This bar ties together a small screw-driven stage. Datum: x from the motor end, y from the centreline, z from the rail's seat.

- Rail: 14 wide, x 53.5 to 133.5, M3 screws at x 63.5, 93.5 and 123.5; it needs a straight side datum. Its carriage passes 2 above the seat, out to y ±12.5.
- Bearing block: x 43 to 53, seat z 0, M4 from above at y ±15, two 3 mm dowels projecting 3 at y ±9.5. It sets the screw parallel to the rail.
- Two end uprights, 10 thick, centred at x 5 and 144, seats at z -1: M4 from below at y ±7, one central 3 mm dowel projecting 3. The motor's upright slides in along x, after the bearing block is fitted.
- Sensor post: M5 from below at x 114.5, y 15; its lip hooks over an edge at y 21.
- Loads: 340 N along x, 20 above the seat, on block and post in opposite directions.
- Room: 15 below the seat. Nothing may project underneath.
- 100 a year.

Everything that sets the screw parallel to the rail meets on this part, so I mill it from 6061-T6 bar and cut the rail's face, both end seats and all locating holes in one clamping. Ten millimetres of thickness sinks the M4 and M5 heads and still leaves 4.6 mm under them.

Two pins in 2.98 mm press holes give the rail its side datum. The block's dowels get 3.02 mm holes, close enough to slip in, and both can be pressed to the same side. The motor upright has to slide in, so its dowel runs in a 3.03 mm keyway open at the end, and the seat's shoulder squares it. The other upright is placed by its dowel alone, with 0.15 mm of play at the shoulder. Each side also has an M3 thread near both ends.

CAD program (build123d, mm):

```python
"""Base. Here z = 0 is the underside, and the rail's seat is at z = 10."""

from typing import NamedTuple
from build123d import *

EDGE = 0.4  # chamfer on the edges of milled pieces
LEAD_IN = 0.3  # chamfer at the mouths of holes
PITCH = {1.6: 0.35, 2: 0.4, 2.5: 0.45, 3: 0.5, 4: 0.7, 5: 0.8}
CLEAR = {2: 2.4, 3: 3.4, 4: 4.5, 5: 5.5}
SINK = {3: (5.8, 3.5), 4: (8, 4.4), 5: (9.5, 5.4)}  # counterbores for ISO 4762 heads: diameter, depth
DOWEL_D, DOWEL_L, DOWEL_IN = 3, 8, 5  # ISO 2338
DOWEL_PRESS, DOWEL_SLIP = 2.98, 3.03
DOWEL_ROOM = DOWEL_L - DOWEL_IN + 0.5
LENGTH = 149
BASE_W, BASE_T, REBATE = 42, 10, 1  # both plates overhang the base bar
PLATE_T = 10
END_PLAY = 0.15  # between the end plate and its rebate's shoulder, as its dowel places it
FOOT_Z = BASE_T - REBATE
MOTOR_PLATE_X, END_PLATE_X = PLATE_T / 2, LENGTH - PLATE_T / 2
SIDE_HOLE_Z = 4.5
FOOT_SCREW_Y = 7
BEARING_BLOCK_X = 48
BEARING_SCREW_Y = 15
BEARING_DOWEL_Y, BEARING_DOWEL_FIT = 9.5, 3.02  # these two dowels set the screw parallel to the rail
RAIL_L = 80
RAIL_W = 14
RAIL_PITCH = 30
RAIL_GAP = 0.5
RAIL_X = BEARING_BLOCK_X + PLATE_T / 2 + RAIL_GAP + RAIL_L / 2
RAIL_HOLES = [RAIL_X + k * RAIL_PITCH for k in (-1, 0, 1)]
DATUM_PINS = [(x, -(RAIL_W + DOWEL_D) / 2) for x in RAIL_HOLES[::2]]
DATUM_PIN_H = 1.5
POST_X = 114.5
POST_SCREW_Y = 15
UP = (0, 0, 1)
DOWN = (0, 0, -1)
NEAR = (0, -1, 0)
FAR = (0, 1, 0)
STANDING = (Align.CENTER, Align.CENTER, Align.MIN)
SIDES = (-1, 1)


class Holes(NamedTuple):
    """Like holes in one face. kind: drill, sink (clearance and counterbore for a screw of size d), tap, ream or bore."""
    name: str
    kind: str
    d: float
    depth: float
    face: tuple
    at: list
    through: bool = False
    well: tuple = ()  # diameter and depth of a flat-bottomed hole that goes before

    @property
    def pilot(self):
        """Diameter and depth of the drill that goes before a tap or reamer."""
        if self.kind == "tap":
            return self.d - PITCH[self.d], self.depth + 2 * PITCH[self.d]
        return round(self.d) - 0.2, self.depth + 0.6


BASE_HOLES = [
    Holes("rail screws", "tap", 3, BASE_T, UP, [(x, 0, BASE_T) for x in RAIL_HOLES], True),
    Holes("bearing block screws", "tap", 4, BASE_T, UP, [(BEARING_BLOCK_X, s * BEARING_SCREW_Y, BASE_T) for s in SIDES], True),
    Holes("rail datum pins", "ream", DOWEL_PRESS, DOWEL_L - DATUM_PIN_H, UP, [(x, y, BASE_T) for x, y in DATUM_PINS]),
    Holes("bearing block dowels", "ream", BEARING_DOWEL_FIT, DOWEL_ROOM, UP, [(BEARING_BLOCK_X, s * BEARING_DOWEL_Y, BASE_T) for s in SIDES]),
    Holes("end plate dowel", "ream", DOWEL_SLIP, DOWEL_ROOM, UP, [(END_PLATE_X, 0, FOOT_Z)]),
    Holes("plate screws", "sink", 4, FOOT_Z, DOWN, [(x, s * FOOT_SCREW_Y, 0) for x in (MOTOR_PLATE_X, END_PLATE_X) for s in SIDES], True),
    Holes("near side holes", "tap", 3, 6, NEAR, [(x, -BASE_W / 2, SIDE_HOLE_Z) for x in (MOTOR_PLATE_X, END_PLATE_X)]),
    Holes("far side holes", "tap", 3, 6, FAR, [(x, BASE_W / 2, SIDE_HOLE_Z) for x in (MOTOR_PLATE_X, END_PLATE_X)]),
    Holes("sensor post screw", "sink", 5, BASE_T, DOWN, [(POST_X, POST_SCREW_Y, 0)], True),
]
KEYWAY_W, KEYWAY_END = DOWEL_SLIP, MOTOR_PLATE_X + 1  # fits the motor plate's dowel, and so puts the motor on the screw's axis


def bar(length, width, height):
    """A milled block standing on z = 0, chamfered all round."""
    with BuildPart() as block:
        Box(length, width, height, align=STANDING)
        chamfer(block.edges().filter_by(Axis.Z), EDGE)
        ends = block.faces().sort_by(Axis.Z)
        chamfer(ends[0].edges() + ends[-1].edges(), EDGE)
    return block.part


def drill(table):
    """Cuts a table of holes into the part that is being built."""
    for holes in table:
        radius = holes.d / 2
        with Locations(*[Plane(point, z_dir=holes.face) for point in holes.at]):
            if holes.kind == "sink":
                sink_d, sink_depth = SINK[holes.d]
                CounterBoreHole(CLEAR[holes.d] / 2, sink_d / 2, sink_depth, holes.depth)
            else:
                CounterSinkHole(radius, radius + LEAD_IN, holes.depth, 90)
            if holes.well:
                CounterSinkHole(holes.well[0] / 2, holes.well[0] / 2 + LEAD_IN, holes.well[1], 90)
            if holes.kind in ("tap", "ream") and not holes.through:
                Hole(holes.pilot[0] / 2, holes.pilot[1])
            if holes.kind in ("tap", "bore") and holes.through:
                with Locations((0, 0, -holes.depth)):
                    Cone(radius + LEAD_IN, radius, LEAD_IN, align=STANDING, mode=Mode.SUBTRACT)


with BuildPart() as base:
    with Locations((LENGTH / 2, 0, 0)):
        add(bar(LENGTH, BASE_W, BASE_T))
    with Locations((MOTOR_PLATE_X, 0, FOOT_Z)):  # this shoulder squares the motor plate
        Box(PLATE_T, BASE_W, REBATE, align=STANDING, mode=Mode.SUBTRACT)
    with Locations((END_PLATE_X, 0, FOOT_Z)):
        Box(PLATE_T + 2 * END_PLAY, BASE_W, REBATE, align=STANDING, mode=Mode.SUBTRACT)
    with BuildSketch(Plane.XY.offset(FOOT_Z)):
        SlotCenterToCenter(2 * KEYWAY_END, KEYWAY_W)
    extrude(amount=-DOWEL_ROOM, mode=Mode.SUBTRACT)
    drill(BASE_HOLES)

result = base.part
```
